The centre bay of a wardrobe has a small door, hinged on the right. Positions are from the middle of its opening, in mm.
- The boards round the opening are 16 thick, and the neighbouring fronts overlap them too. Opening: 476 wide, 474 high. Gaps between fronts are 8, centred on the boards.
- Two clip-on hinges, 160 above and below the middle. Each has a cup for a 35 mm bore, 11.5 deep, centred 221 to the right, and two screws 215 to the right, 24 above and below the cup's centre.
- An upright bow handle, held from behind by two M4 screws 96 apart.
- Hand pull up to 50 N.
- Indoors, touched by wet hands and coats.

Yearly need: 2,000.

Half of each 16 mm edge, less half the 8 mm gap, leaves 4 mm of overlap all round. That gives a door of 484 × 482 mm.

It is 16 mm faced MDF, which weighs 2.8 kg, little for two hinges 320 mm apart. The cup bores are 12.5 mm deep and leave 3.5 mm of board. They must have flat bottoms, as the point of a 35 mm drill would come out through the front, so they are routed. The screw pilots are 13 mm deep.

The handle's two 4.5 mm holes go right through, 24 mm from the left edge. That is as far from the hinges as the handle sits well, and keeps the pull low. The handle's middle is 21 mm above the door's. Cut edges are sealed and painted.

The part in CadQuery (millimetres):

```python
"""Lower door."""

import cadquery as cq

T = 16
BAY = 476
PITCH = BAY + T
ROW = 245
LAP = 4
GAP = T - 2 * LAP
FRONT_W = PITCH - GAP
SMALL_H = 2 * ROW - GAP
HANDLE_IN, HANDLE_RISE = 24, 21  # from a door's edge and from its middle
CUP_BORE = (35, 12.5)
PILOT = (2.5, 13)
CLEAR = 4.5
CUP_IN, CUP_SCREW_IN, CUP_SCREWS = 17, 23, (-24, 24)  # from the carcass face
SMALL_HINGES = (-160, 160)
HANDLE_SCREWS = (-48, 48)

hinged_edge = FRONT_W / 2
cups = [(hinged_edge - LAP - CUP_IN, h) for h in SMALL_HINGES]
pilots = [(hinged_edge - LAP - CUP_SCREW_IN, h + s) for h in SMALL_HINGES for s in CUP_SCREWS]
handle_holes = [(HANDLE_IN - FRONT_W / 2, HANDLE_RISE + s) for s in HANDLE_SCREWS]

door = cq.Workplane("XZ").rect(FRONT_W, SMALL_H).extrude(T)

# Cup bores and screw pilots
door = door.pushPoints(cups).circle(CUP_BORE[0] / 2).cutBlind(CUP_BORE[1])
door = door.pushPoints(pilots).circle(PILOT[0] / 2).cutBlind(PILOT[1])

# Door handle holes
door = door.pushPoints(handle_holes).circle(CLEAR / 2).cutThruAll()

result = door
```
